We need the moving end piece of a bellows that seals a slit valve's stem. It travels with the stem and closes the gap between the two, leak-tight at 1e-6 Pa.

Datum is the bellows' last ply, 61 outside and 41 inside, 0.1 thick, joined at its outer edge. The stem is ground to 34.96. Eleven behind the datum is the face of the carrier hub, with four 4.5 mm holes on 29 x 36 for screws from behind. From that face back the stem is 35.05, tapering down over the 1 mm ahead of it. The atmosphere pulls the piece away from the hub with about 110 N. Stem and bellows must come apart again without cutting. Vacuum is on the bellows' inside, air at 60 °C on the hub's side. 300 a year.

Since stem and bellows must part again, only the bellows is welded and the stem gets an O-ring. The collar is a turned 316L ring, 61 over 35.2 and 11 thick, filling the space to the hub. The bore clears the stem's thicker seat.

An inside groove, 3.3 wide and 5.5 from the bellows end, runs out to 38.8 mm. A 2.5 mm cord is squeezed about 23% there. At the bellows end a 0.8 mm lip, undercut by 1.5, matches the thin ply better for welding than a solid edge would.

Four M4 threads face the hub. They share the 110 N, about 27 N each. The holes are blind, 8 mm deep with their drill run-out, so no thread opens a path from air to vacuum, and about 1.7 mm of metal stays between them and the O-ring groove.

CAD program (CadQuery, mm):

```python
"""Bellows collar."""

import cadquery as cq

PITCH = {2: 0.4, 3: 0.5, 4: 0.7, 5: 0.8, 6: 1, 8: 1.25}
CORE = {2: 1.6, 3: 2.5, 4: 3.3, 5: 4.2, 6: 5, 8: 6.8}
RING_TAP = 6.2
STEM_D = 35
BELLOWS_OD = 61
LIP_T, LIP_GAP, LIP_ROOT = 0.8, 1.5, 57
RING_GROOVE_W = 3.3
RING_GROOVE_H = 1.9
COLLAR_T, COLLAR_BORE, COLLAR_GROOVE_Z, COLLAR_HOLES = 11, STEM_D + 0.2, 5.5, (29, 36)


def drilled(body, d, depth):
    return (
        body.faces(">Z")
        .workplane(origin=(0, 0, 0))
        .rect(*COLLAR_HOLES, forConstruction=True)
        .vertices()
        .hole(d, depth)
    )


def tapped(body, m, depth):
    body = drilled(body, m, depth)
    return drilled(body, CORE[m], depth + 2.5 * PITCH[m])


def make_ring(outer, inner, height, z=0):
    return (
        cq.Workplane("XY", origin=(0, 0, z))
        .circle(outer / 2)
        .circle(inner / 2)
        .extrude(height)
    )


groove = (
    cq.Workplane("XY", origin=(0, 0, COLLAR_GROOVE_Z))
    .circle(STEM_D / 2 + RING_GROOVE_H)
    .extrude(RING_GROOVE_W / 2, both=True)
)

collar = (
    make_ring(BELLOWS_OD, COLLAR_BORE, COLLAR_T)
    .cut(make_ring(BELLOWS_OD, LIP_ROOT, LIP_GAP, z=LIP_T))
    .cut(groove)
)
collar = tapped(collar, 4, RING_TAP)

result = collar
```
